A blower of about 10 kg stands on this tray at the foot of an air shower's side wall, upstream of the filters, in dry room air. For service it slides out with its tray. Datum: the tray's middle and top face, x into the wall, y along it.

- Four rubber mounts with M6 studs, 18 long: x -70 and +78, y ±100. Nuts go on from below.
- Bolts M6 from above pull the tray up under fixed flanges at x ±60, y ±217. Their threads must be captive, as nobody can reach beneath.
- When unbolted it drops 10 mm onto runners, whose faces lie 30 mm below its bolted height. They start at y ±221.
- Room: x -119 to +100, y ±239.
- An outlet gasket, its middle at y -117, pushes the blower down with about 80 N and must stay squeezed by 4.5 mm.
- 600 a year.

Stiffness decides the shape, since any sag takes squeeze off the gasket. Weight and gasket make 180 N, acting on the mounts, 117 mm in from the bolts. The gasket presses beyond the mounts at y -100, so that pair carries 50 + 80 x 217 / 200 = 137 N and the other 43 N. The bolts at the gasket's end then hold (137 x 317 + 43 x 117) / 434 = 112 N. A flat 2 mm plate 188 wide would sag by 8 to 9 mm, which is more than the whole squeeze. With 20 mm flanges folded down along its sides the sag is about 0.1 mm, and the stress is 112 x 117 x 17.4 / 8100 = 28 MPa.

The end flanges are 20 mm deep too, and are the feet that slide on the runners. The mount studs end 2 mm above the flanges' edges, so the blower can be set down on a bench. The corners stay open, as nothing there needs a weld.

The tray is 470 mm long, which leaves 4 mm at each end. Galvanised sheet is enough in dry air upstream of the filter, and cheaper than stainless. Holes of 8.7 mm take pressed-in M6 nuts, and the mounts get 6.6 mm.

CAD program (CadQuery, mm):

```python
"""Fan tray. Face on z = 0; it is fitted with its flanges down, and slides on those at its ends. The corners stay open."""

import cadquery as cq

HEAVY = 2
SEAM = 0.2  # gap between the flanges at a corner
CLEAR = {3: 3.4, 4: 4.5, 5: 5.5, 6: 6.6}  # clearance holes
CLINCH_HOLE = {4: 5.4, 5: 6.4, 6: 8.7}
FAN_X = 208
SCROLL_W = 110
MOUNT_X = 100
MOUNT_OUT = 19
MOUNTS = [(x, z) for z in (-MOUNT_OUT, SCROLL_W + MOUNT_OUT) for x in (-MOUNT_X, MOUNT_X)]
TRAY_X, TRAY_W, TRAY_L, TRAY_H = 149, 188, 470, 20
TRAY_BOLT_X = 60
TRAY_BOLT_Y = 217
BOTH = (-1, 1)


def holes(d, points):
    """Cutter for holes through the sheet on z = 0."""
    return cq.Workplane("XY").pushPoints(points).circle(d / 2).extrude(HEAVY)


def folded(plane, span, depth, t, r):
    """Section of a sheet t thick with a flange folded up at each side. A corner's inside radius is r."""
    side, bend = span / 2, t + r
    return (
        cq.Workplane(plane)
        .moveTo(-side, depth)
        .lineTo(-side, bend)
        .tangentArcPoint((bend, -bend))
        .lineTo(side - bend, 0)
        .tangentArcPoint((bend, bend))
        .lineTo(side, depth)
        .lineTo(side - t, depth)
        .lineTo(side - t, bend)
        .tangentArcPoint((-r, -r))
        .lineTo(bend - side, t)
        .tangentArcPoint((-r, r))
        .lineTo(t - side, depth)
        .close()
    )


def pan(length, width, depth, t, r):
    """A sheet on z = 0 with four flanges folded up and open corners."""
    tray = cq.Workplane("XY")
    for plane, span, run in (("XZ", length, width), ("YZ", width, length)):
        sheet = folded(plane, span, depth, t, r).extrude(run / 2 - t - r, both=True)
        flanges = (
            cq.Workplane(plane)
            .pushPoints([(s * (span - t) / 2, (depth + t + r) / 2) for s in BOTH])
            .rect(t, depth - t - r)
            .extrude(run / 2 - t - SEAM, both=True)  # the flanges meet at their inner edges
        )
        tray = tray.add(sheet.union(flanges))
    return tray.combine()


result = (
    pan(TRAY_W, TRAY_L, TRAY_H, HEAVY, HEAVY)
    .cut(holes(CLEAR[6], [(FAN_X - z - TRAY_X, x) for x, z in MOUNTS]))
    .cut(holes(CLINCH_HOLE[6], [(x * TRAY_BOLT_X, y * TRAY_BOLT_Y) for x in BOTH for y in BOTH]))
)
```
